This is the sliding seal between a pipette's plunger and its air cushion. A leak or a jerk shows at once in a 20 µL dose.

Datum: the underside of the guide sleeve above, z 0, down negative. The guide presses down with 6 to 12 N and has a 5.05 bore.

- Plunger: polished steel, Ø5, sliding 24.8 mm at up to 15 mm/s, entering from above during assembly.
- Tube: Ø10 bore down to a ledge at z -0.6, then a Ø7.7 seat with its floor at -2.3, then a Ø5.6 cylinder.
- An O-ring 6 x 1 lies in the seat, round your part, and presses it inward.

The drag must stay under 4 N, since a 6 N spring has to pull the plunger back. Moist air, then steam at 121 °C. Annual need: 1,000.

PTFE slides evenly on polished steel and bears steam, but it has no spring of its own. The O-ring supplies that: between a Ø6 collar and the Ø7.7 seat its 1 mm cord is squeezed to 0.85, or 15%.

The lip is thin, about 0.5 mm, so the ring can press it onto the plunger. The bore is Ø4.99, and only its lowest 1.2 mm touches. Above that a cone opens to Ø5.4. It leads the plunger in and keeps the stiff brim off it.

I estimate the grip at 14 to 16 N. With friction at 0.1 that is 1.6 N of drag, well under 4 N.

The brim, Ø9.7 and 0.6 thick, lies between ledge and guide and holds the collar in place. The collar is 2.2 long, so it stays 0.1 mm off the seat's floor. It is turned from rod, and bore and cone are cut before the lip is thinned, while it is still stiff.

CAD program (CadQuery, mm):

```python
"""Seal collar."""

import cadquery as cq

MOUTH = 0.2  # height of the slight taper round the outside of the lip's lower end
COLLAR_D, COLLAR_BORE, COLLAR_L, COLLAR_BRIM_D, COLLAR_BRIM_T, COLLAR_R = 6, 4.99, 2.2, 9.7, 0.6, 0.4
COLLAR_MOUTH, COLLAR_CONE = 5.4, 1  # a cone leads the plunger in and keeps the stiff brim off it


collar = (
    cq.Workplane("XZ")
    .moveTo(COLLAR_D / 2 - 0.05, -COLLAR_L)
    .lineTo(COLLAR_D / 2, MOUTH - COLLAR_L)
    .lineTo(COLLAR_D / 2, -COLLAR_BRIM_T - COLLAR_R)
    .tangentArcPoint((COLLAR_D / 2 + COLLAR_R, -COLLAR_BRIM_T), relative=False)
    .lineTo(COLLAR_BRIM_D / 2, -COLLAR_BRIM_T)
    .lineTo(COLLAR_BRIM_D / 2, 0)
    .lineTo(COLLAR_MOUTH / 2, 0)
    .lineTo(COLLAR_BORE / 2, -COLLAR_CONE)
    .lineTo(COLLAR_BORE / 2, -COLLAR_L)
    .close()
    .revolve(360, (0, 0), (0, 1))
)

result = collar
```
